The upper body of a serving robot hangs on a steel mast, and this piece joins that mast to the deck below. Datum: mast axis on the deck's top face, y to the rear, in mm.

Four square steel tubes, 20 x 1.5, stand on it at (±40, ±47). The deck has M6 nuts at (±46, 0) and (0, ±54). Two 9 mm access holes in the deck at (±12, 2) must stay reachable. Screw heads of 13 mm diameter stand on the deck at (±70, −63).

The finished mast is lowered through an opening 128 x 146 with 12 mm corners, centred on the axis. A person leaning on the front puts 100 N m on the joint, forward. The mast is coated after welding. One per robot, 200 a year.

A flat plate does this job: laser-cut from 6 mm S235, welded under the tubes and powder-coated with them. At 122 x 138 it passes the opening with 3 mm at each side and 4 mm at front and rear, and clears the screw heads by 2.5 mm. About 11 mm remains outside the tubes for weld.

Tipping about the front edge, the rear screw takes the most: 100 N m × 123 / (123² + 2 × 69² + 15²) gives about 500 N, little for M6. That pull bends the plate between two tubes 60 mm apart, at about 40 MPa.

A 44 x 60 window keeps the deck's access holes open. Under each tube a 6 mm vent lets air and pretreatment liquid out, since the tubes would otherwise be closed at the bottom.

The part in CadQuery (millimetres):

```python
"""Mast foot."""

import cadquery as cq

CLEAR = {3: 3.4, 4: 4.5, 5: 5.5, 6: 6.6, 8: 9, 10: 11}  # clearance holes
UPRIGHT_X = 40
UPRIGHT_Y = (-42, 52)
FOOT_T = 6
FOOT = (122, 138, 8)
MAST_Y = sum(UPRIGHT_Y) / 2
FOOT_SCREWS = [(46, MAST_Y), (-46, MAST_Y), (0, MAST_Y - 54), (0, MAST_Y + 54)]

window = cq.Workplane("XY").rect(44, 60).extrude(FOOT_T).edges("|Z").fillet(8)

foot = (
    cq.Workplane("XY")
    .rect(FOOT[0], FOOT[1])
    .extrude(FOOT_T)
    .edges("|Z")
    .fillet(FOOT[2])
    .cut(window)
)
foot = foot.cut(
    cq.Workplane("XY")
    .pushPoints([(x, y - MAST_Y) for x, y in FOOT_SCREWS])
    .circle(CLEAR[6] / 2)
    .extrude(FOOT_T)
)
foot = foot.cut(
    cq.Workplane("XY")
    .rarray(2 * UPRIGHT_X, UPRIGHT_Y[1] - UPRIGHT_Y[0], 2, 2)  # vents of the uprights
    .circle(3)
    .extrude(FOOT_T)
)

result = foot
```
